- Job: carries the cables through the steel stand of a robot cell, from the switch cabinet to the devices inside.
- Datum: face of the first stand rib (x = 0) and the top of its sill (z = 0), on the centre line.
- Two upright mild steel ribs, 4 mm thick, start at x = 0 and x = 600. Each has a window 300 mm wide with a level sill at z = 0. The tray rests there for good.
- Cables enter through a 60 mm hole in a wall at x = 786, centred at z = 38.
- The robot controller ends at x = -160.
- 13 cables, 4 to 9 mm thick, under 1 kg in the tray. Several turn upwards on the way, at different places.
- Dry hall; the stand is painted as one piece.
- 40 a year.

The tray has to hold a light bundle over a 596 mm gap and let cables leave upwards anywhere. An open channel does both; a closed duct would need a cut-out for each exit.

- **Material and process:** 2 mm DC01, laser cut with two bends. It welds to the mild steel ribs and is powder coated with the stand.
- **Width:** 76 mm outside, 72 inside, so the bundle from the 60 mm hole runs straight in.
- **Height:** 56 mm. The walls stiffen the span and keep cables in. The cables fill about 270 of 3,900 mm², which leaves room for a customer's extras.
- **Length:** 760 mm, from x = -100 to 660. It passes both ribs and leaves 60 mm to the controller and 126 mm to the wall, where the cables can bend.
- **No holes:** the floor simply lies on the two sills and is welded there.

The model, in OpenSCAD:

```openscad
// Cable tray. The origin is under the floor, in the middle of its length: 280 mm along x from the first rib's face.
// CABLE_TRAY_XS gives the ends as places in the cell, where that face is at x = 800.

$fn = 96;

SHEET = 2;
CABLE_TRAY_XS = [700, 1460];
CABLE_TRAY_SIZE = [76, 56];

function span(pair) = pair[1] - pair[0];

// A rectangle standing on y = 0, with its two lower corners rounded.
module trough(width, height, r) {
    hull() {
        for (s = [-1, 1])
            translate([s * (width / 2 - r), r])
                circle(r);
        translate([-width / 2, r])
            square([width, height - r]);
    }
}

// The section of a sheet t thick, with bends of inside radius t.
module bent(size, t) {
    difference() {
        trough(size[0], size[1], 2 * t);
        translate([0, t])
            trough(size[0] - 2 * t, size[1], t);
    }
}

rotate([90, 0, 90])
    linear_extrude(height = span(CABLE_TRAY_XS), center = true)
        bent(CABLE_TRAY_SIZE, SHEET);
```
